- The closing face of a gas valve; one per valve, 4,000 a year.
- Datum: floor of the steel cup that holds it; distances run down toward the seat.
- Cup: 13.2 bore, straight for 1.6. Its thin wall is then rolled in at 30° to a 12 mm opening, and ends 2.8 down.
- Seat, when shut: an 8 mm hole with its edge 4.86 down, opening upward at 124° to 12 mm at 3.8 down.
- It lands straight, without turning.
- Closing force 900 N with the line vented, up to 1.9 kN from a hard hand.
- Clean nitrogen, argon or helium, vacuum to 34.4 bar, -40 to 93 °C, 25,000 closings.

The face must seal helium at a force a hand can give, so it is plastic. I choose PCTFE, enclosed by the steel cup to limit creep.

Its cone is 120° against the seat's 124°. First contact is a line at the 8 mm edge, with a 0.09 mm gap left at 12 mm. As force rises the contact spreads to 63 mm², and 900 N gives a mean 14 MPa. A hard 1.9 kN gives about 30 MPa, which may set it when hot. The steel wall is still 1 mm off the seat, so there is material to lose.

A 13.2 mm flange, 1.6 mm thick, fills the cup. Below it a matching 30° slope down to 12 mm lets the rolled wall grip it all round. The nose ends in a 6 mm flat. It is turned from rod, with the sealing cone last.

The part in CadQuery (millimetres):

```python
"""Tip insert. Z = 0 is the flange's underside, 1.6 below the cup's floor; Z points up, away from the seat. Only SEAT_Z and TIP_Z are heights above the valve's base, with the valve open."""

from math import radians, tan
import cadquery as cq

EDGE = 0.3
LIFT = 2.5
ORIFICE = 8
SEAT_D = 12
SEAT_Z = 16.7
SEAT_ANGLE = 124
TIP_D, TIP_T, NOSE_D, NOSE_FLAT = 13.2, 1.6, 12, 6
NOSE_ANGLE = 120  # keener than the seat: it seals at the orifice's edge, and bears more widely as the load rises
SKIRT_L = 1.2
CRIMP_ANGLE = 60
TAKE_UP = 1  # what the insert may set or wear before the cup's rolled wall nears the top of the seat
TIP_Z = SEAT_Z + LIFT + TAKE_UP + SKIRT_L  # the insert's shoulder


def cone(large, small, angle):
    """Height of a cone between two diameters."""
    return (large - small) / 2 / tan(radians(angle / 2))


CRIMP_H = cone(TIP_D, NOSE_D, CRIMP_ANGLE)
NOSE_L = TIP_Z - LIFT - SEAT_Z + cone(SEAT_D, ORIFICE, SEAT_ANGLE) - cone(NOSE_D, ORIFICE, NOSE_ANGLE)
NOSE_END = NOSE_L + cone(NOSE_D, NOSE_FLAT, NOSE_ANGLE)

tip = (
    cq.Workplane("XZ")
    .polyline([
        (0, -NOSE_END),
        (NOSE_FLAT / 2, -NOSE_END),
        (NOSE_D / 2, -NOSE_L),
        (NOSE_D / 2, -CRIMP_H),
        (TIP_D / 2, 0),
        (TIP_D / 2, TIP_T),
        (0, TIP_T),
    ])
    .close()
    .revolve(360, (0, 0, 0), (0, 1, 0))
    .faces(">Z")
    .edges()
    .chamfer(EDGE)
)

result = tip
```
